The hollow side walls of a bridge stone polisher stand on feet that splay out on both faces, and near each end 259 mm of foot, between a floor-anchor box and the wall's end plate, has to be closed and to rest on the floor. Measured from the floor and the wall's middle plane, the end plate's edge rises at 175 mm to a height of 110, then leans inward at 45° towards the upright skin, which is 4 mm thick, has its outer face at 85 and its lower edge at a height of 203. Each wall puts 22 kN on the floor along two feet of 4,288 mm, among water and abrasive slurry, and 480 of these closures are needed a year.

By length, this piece's share of the load is 22 kN x 259 / 8,576 = 0.7 kN, so stiffness for handling and welding matters more than strength. It is 4 mm S235, laser-cut and folded, then painted after welding.

Two bends make the whole section. A 100 mm flange turns inward along the floor and spreads the load to 0.7 kN / 23,800 mm² = 0.03 MPa on its flat. The face stands 110 mm high at 175 from the middle. The flare then leans in at 45°, so slurry runs off it.

Its top corner ends 82 mm from the middle at a height of 203, directly under the skin's edge, which spans 81 to 85. That gives the weld a closed corner. Both bends have a 4 mm inside radius, equal to the sheet. The ends are square and the piece has no holes.

The model, in CadQuery:

```python
"""Plinth end."""

import math
import cadquery as cq

WALL_L = 4300
WALL_W = 170
WALL_SHEET = 4
WALL_END_T = 6
WALL_RUN = WALL_L - 2 * WALL_END_T
FOOT_W, FOOT_H, FLARE_Z = 350, 110, 200
POCKET_Y = 1790
POCKET_W = 190
POCKET_Z = 203

PLINTH_L = 2 * POCKET_Y - POCKET_W
PLINTH_END_L = (WALL_RUN - PLINTH_L) / 2 - POCKET_W


def plinth_section(length):
    """The flared foot; its upper edge runs under the upright skin. x is measured from the wall's middle plane, y up from the floor, and z along the wall from the piece's middle."""
    face, foot = WALL_W / 2, FOOT_W / 2
    t = r = WALL_SHEET
    top = face + FLARE_Z - POCKET_Z
    slant = t * math.sqrt(0.5)  # the flare leans at 45 degrees
    return (
        cq.Workplane("XY")
        .polyline([
            (face - 10, 0),
            (foot, 0),
            (foot, FOOT_H),
            (top, POCKET_Z),
            (top - slant, POCKET_Z - slant),
            (foot - t, FOOT_H - t * math.tan(math.radians(22.5))),
            (foot - t, t),
            (face - 10, t),
        ])
        .close()
        .extrude(length / 2, both=True)
        # inside of the bends, then outside
        .edges("|Z and >>X[-2]").fillet(r)
        .edges("|Z and >X").fillet(r + t)
    )


result = plinth_section(PLINTH_END_L)
```
